- Job: the earthed outer skin of a 15 kV plug-in cable elbow. 40,000 a year.
- Datum: where the barrel axis (X, bushing at minus X) meets the leg axis (Z, cable downward).
- Insulation inside: 57.6 mm barrel, tapering 8° behind X −15 to a flat back at X 24.5; 48 mm leg. It is injected through an upright 9 mm port at X 14.
- Bushing shoulder: stretches the part that seals on it, which needs a 64.5 mm bore when free, 12 mm deep, floor at X −112.
- Cable entrance: 50.9 mm spigot, from Z −104.5 to −92.5.
- Test point at Z −58: 28 mm insulation column ending at X 42. Its elastic cap has a 32 mm bore and a groove at X 39.
- Steel pulling eye: 44 × 39.6 × 1.9 mm foot plate, about 1,290 mm² of it facing the pull, underside at X 25.5; 3.8 mm upright to X 61.3, with a 19 mm hole centred at X 43. Coated with conductive bonding primer. Pull 2,220 N; hotstick's twist 13.6 N m about X.
- A hotstick head pushes at X 37.5.
- Outdoors, submerged. Width 80 mm at most.

The skin has to conduct, stretch over the bushing's shoulder and hold the eye's steel, so it is conductive EPDM injected round that steel. Cores draw out through cuff, leg, neck and port.

The wall is 3.2 mm on the barrel, 3.5 on the leg and 5 at the back, where the foot plate lies with 2.1 mm of rubber over its flat. That rubber has only air behind it and can't be trusted with the pull alone: round the plate's 140 mm rim it would be sheared at 2,220/(140 × 2.1) = 7.6 MPa, the pad left out. So the steel must be primed and bonded. The plate's underside, about 1,440 mm², then pulls on the rubber at 2,220/1,440 = 1.5 MPa, and the twist shears it at about 2 × 13,600/(π × 19.8³) = 1.1 MPa, together 2.1 MPa at most; a sound bond holds 3 MPa or more. Rubber also covers the eye to 9 mm thick, and a 50 mm cross-shaped pad takes the stick's head.

The cuff is 72 mm outside, leaving 3.75 mm round its bore. A 51 mm counterbore takes the spigot with 0.05 mm per side for cement, and a 58 mm bead stiffens the thin end.

The test neck is 34 mm across, so the cap is stretched by 1 mm per side. A rib of 1 mm radius meets its groove.

The part in CadQuery (millimetres):

```python
"""Shield. Its origin is the middle of the eye, toward whose steel the rubber shrinks."""

from math import radians, sqrt, tan
import cadquery as cq

WALL = 3.2
MOUTH_X, CUFF_D, CUFF_L = -124, 72, 21
BARREL_D, TAPER_X, TAPER_ANGLE, BACK_X = 64, -15, 8, 29.5
LEG_D, LEG_END_Z, BLEND_R = 55, -104.5, 12
BEAD_D, BEAD_H = 58, 3.5
LEG_BORE, ROOM_BACK_X, ROOM_BLEND_R = 48, 24.5, 5
PANEL_X, PANEL_L, PANEL_H, PANEL_R, PANEL_DEPTH = -70, 50, 20, 6, 0.6
STUB_ANGLE, STUB_TOP, STUB_D, STUB_FLANGE_D, STUB_FLANGE_H = 23, 41, 18, 23.5, 4
PORT_D, PORT_X = 9, 14  # the insulation is injected here; the port is cored upright through the stub
PAD_D, PAD_W, PAD_TOP_X = 50, 16, 37.5
EYE_X, EYE_TIP_X, EYE_W, EYE_CLIP, EYE_HOLE = 43, 62.5, 42, 9, 20
EYE_T, EYE_HOLE_FLAT, EYE_HOLE_CORNER = 9, PAD_TOP_X - EYE_X, 2
LAP = 12
LAP_D = 51
LAP_TOP_Z = LEG_END_Z + LAP
CUFF_BORE, CUFF_DEPTH = 64.5, 12
SHOULDER_X = MOUTH_X + CUFF_DEPTH
TEST_Z, BOSS_D, BOSS_X = -58, 41, 29
NECK_D, NECK_BORE, NECK_END_X = 34, 28, 42
RIB_X = 39
RIB_R = 1
RING_T, RING_COVER, RING_LEDGE = 1.9, 1.2, 0.5
SOLE_X, FOOT_REACH, FOOT_CORNER_R, FOOT_BEND_R = -17.5, 22, 16, 4 * RING_T
KEY_HOLE, KEY_Y, KEY_PITCH = 5, 16, 10  # the rubber keys through each foot
EDGE_BREAK = 0.5


def section(*corners, plane="XZ", origin=(0, 0, 0)):
    """A closed outline; a corner's third number is its radius."""
    points = [cq.Vector(*corner[:2]) for corner in corners]
    face = cq.Face.makeFromWires(cq.Wire.makePolygon(points, close=True))
    for u, v, radius in (corner for corner in corners if len(corner) == 3):
        nearest = cq.selectors.NearestToPointSelector((u, v, 0))
        face = face.fillet2D(radius, nearest.filter(face.Vertices()))
    base = cq.Workplane(plane, origin=origin)
    return base.newObject([face.outerWire().moved(base.plane.location)]).toPending()


STUB_PLANE = cq.Plane(cq.Location((0, 0, 0), (0, 1, 0), STUB_ANGLE))


def elbow(barrel_d, leg_d, back_x, blend_r):
    """Tapered barrel and leg, blended and cut off square at the back."""
    far_x = 2 * BACK_X
    far_r = barrel_d / 2 - (far_x - TAPER_X) * tan(radians(TAPER_ANGLE))
    barrel = section(
        (SHOULDER_X, 0), (SHOULDER_X, barrel_d / 2), (TAPER_X, barrel_d / 2, 30), (far_x, far_r), (far_x, 0)
    ).revolve(360, (0, 0, 0), (1, 0, 0))
    leg = cq.Workplane("XY").circle(leg_d / 2).extrude(LEG_END_Z)
    behind = cq.Workplane("YZ", origin=(back_x, 0, 0)).rect(400, 400).extrude(100)
    return barrel.union(leg).edges("%BSPLINE").fillet(blend_r).cut(behind)


def shield_room():
    """The inside of the shield, behind the cuff."""
    neck = cq.Workplane("YZ", origin=(0, 0, TEST_Z)).circle(NECK_BORE / 2).extrude(NECK_END_X)
    port = cq.Workplane("XY", origin=(PORT_X, 0, 0)).circle(PORT_D / 2).extrude(2 * STUB_TOP)
    return elbow(BARREL_D - 2 * WALL, LEG_BORE, ROOM_BACK_X, ROOM_BLEND_R).union(neck).union(port)


def eye_outline(base_x, inset):
    tip, half, clip = EYE_TIP_X - EYE_X - inset, EYE_W / 2 - inset, EYE_CLIP - inset / 2
    upper = [(base_x, half, 1.5), (tip - clip, half, 1.5), (tip, half - clip, 1.5)]
    return upper + [(x, -z, r) for x, z, r in reversed(upper)]


def eye_hole(inset):
    """The D-shaped hole for the hotstick's hook, about the middle of the eye."""
    r, flat = EYE_HOLE / 2 - inset, EYE_HOLE_FLAT + inset
    return (
        cq.Workplane("XZ")
        .moveTo(0, r)
        .lineTo(flat, r)
        .lineTo(flat, -r)
        .lineTo(0, -r)
        .threePointArc((r, 0), (0, r))
        .close()
        .extrude(EYE_T, both=True)
        .edges("|Y and <X")
        .fillet(EYE_HOLE_CORNER - inset)
    )


def make_eye_reinforcement():
    tip_x, instep_x = EYE_TIP_X - EYE_X, SOLE_X + RING_T
    leaf = section(
        (tip_x, 0), (tip_x, RING_T), (instep_x, RING_T, FOOT_BEND_R), (instep_x, EYE_W), (SOLE_X, EYE_W),
        (SOLE_X, 0, FOOT_BEND_R + RING_T), plane="XY"
    ).extrude(EYE_W / 2, both=True)
    outline = section(*eye_outline(2 * SOLE_X, RING_COVER)).extrude(EYE_W, both=True)
    foot = (
        cq.Workplane("YZ")
        .rect(2 * FOOT_REACH, EYE_W - 2 * RING_COVER)
        .extrude(EYE_X, both=True)
        .edges("|X")
        .fillet(FOOT_CORNER_R)
    )
    keys = (
        cq.Workplane("YZ")
        .pushPoints([(KEY_Y, -KEY_PITCH / 2), (KEY_Y, KEY_PITCH / 2)])
        .circle(KEY_HOLE / 2)
        .extrude(EYE_X, both=True)
    )
    return leaf.intersect(outline).intersect(foot).cut(keys).cut(eye_hole(RING_LEDGE))


def eye_steel():
    """Both leaves, spot welded, in their place in the shield."""
    leaf = make_eye_reinforcement()
    return leaf.union(leaf.rotate((0, 0, 0), (1, 0, 0), 180)).translate((EYE_X, 0, 0))


def shield_body():
    """The outside of the shield, with the cuff's bore."""
    cuff_back = MOUTH_X + CUFF_L

    # the hotstick's head bears on this cross
    r, w = PAD_D / 2, PAD_W / 2
    end = sqrt(r**2 - w**2)
    pad = (
        cq.Workplane("YZ", origin=(ROOM_BACK_X + 1, 0, 0))
        .moveTo(end, -w)
        .threePointArc((r, 0), (end, w))
        .lineTo(w, w)
        .lineTo(w, end)
        .threePointArc((0, r), (-w, end))
        .lineTo(-w, w)
        .lineTo(-end, w)
        .threePointArc((-r, 0), (-end, -w))
        .lineTo(-w, -w)
        .lineTo(-w, -end)
        .threePointArc((0, -r), (w, -end))
        .lineTo(w, -w)
        .close()
        .extrude(PAD_TOP_X - ROOM_BACK_X - 1)
        .edges("|X")
        .fillet(2.5)
        .faces(">X")
        .edges()
        .fillet(2)
    )

    eye = (
        section(*eye_outline(BACK_X - EYE_X, 0))
        .extrude(EYE_T / 2, both=True)
        .faces("<Y or >Y")
        .edges()
        .fillet(0.6)
        .cut(eye_hole(0))
    )

    panel = (
        cq.Workplane("XZ", origin=(PANEL_X, 0, 0))
        .rect(PANEL_L, PANEL_H)
        .extrude(BARREL_D)
        .edges("|Y")
        .fillet(PANEL_R)
        .cut(
            cq.Workplane("YZ", origin=(PANEL_X, 0, 0))
            .circle(BARREL_D / 2 - PANEL_DEPTH)
            .extrude(PANEL_L, both=True)
        )
    )

    shield = elbow(BARREL_D, LEG_D, BACK_X, BLEND_R).faces(">X").edges().fillet(1.5)

    # cuff
    cuff = section(
        (MOUTH_X, CUFF_BORE / 2, 1), (MOUTH_X, CUFF_D / 2, 1.5), (cuff_back, CUFF_D / 2, 2), (cuff_back, 0),
        (SHOULDER_X, 0), (SHOULDER_X, CUFF_BORE / 2, 0.5)
    ).revolve(360, (0, 0, 0), (1, 0, 0))
    shield = (
        shield.union(cuff)
        .edges("%CIRCLE")
        .filter(lambda e: abs(e.radius() - BARREL_D / 2) + abs(e.Center().x - cuff_back) < 0.01)
        .fillet(1)
    )

    # bead at the end of the leg
    bead = section(
        (0, LEG_END_Z), (BEAD_D / 2, LEG_END_Z, 1.2), (BEAD_D / 2, LEG_END_Z + BEAD_H, 1.2), (0, LEG_END_Z + BEAD_H)
    ).revolve(360, (0, 0, 0), (0, 1, 0))
    shield = shield.union(bead)

    # test point boss, neck and the rib for the cap
    boss = section(
        (0, 0), (0, BOSS_D / 2), (BOSS_X, BOSS_D / 2, 0.8), (BOSS_X, NECK_D / 2, 0.5), (NECK_END_X, NECK_D / 2, 1.5),
        (NECK_END_X, 0), origin=(0, 0, TEST_Z)
    ).revolve(360, (0, 0, 0), (1, 0, 0))
    rib = cq.Solid.makeTorus(NECK_D / 2, RIB_R, cq.Vector(RIB_X, 0, TEST_Z), cq.Vector(1, 0, 0))
    shield = shield.union(boss).union(rib)

    # gate stub
    stub = cq.Workplane(STUB_PLANE).circle(STUB_D / 2).extrude(STUB_TOP)
    flange = (
        cq.Workplane(STUB_PLANE)
        .workplane(offset=STUB_TOP)
        .circle(STUB_FLANGE_D / 2)
        .extrude(-STUB_FLANGE_H)
        .edges("%CIRCLE")
        .fillet(1.8)
    )
    shield = (
        shield.union(stub)
        .edges("%BSPLINE")
        .filter(lambda e: e.Center().z > 20)
        .fillet(1)
        .union(flange)
    )

    return shield.union(pad).union(eye.translate((EYE_X, 0, 0))).cut(panel)


def lap_seat():
    """The shield's counterbore for the cable entrance."""
    return section(
        (0, LEG_END_Z), (LAP_D / 2 + EDGE_BREAK, LEG_END_Z), (LAP_D / 2, LEG_END_Z + 1), (LAP_D / 2, LAP_TOP_Z),
        (0, LAP_TOP_Z)
    ).revolve(360, (0, 0, 0), (0, 1, 0))


shield = shield_body()
for room in (shield_room(), lap_seat(), eye_steel()):
    shield = shield.cut(room)

result = shield.translate((-EYE_X, 0, 0))
```
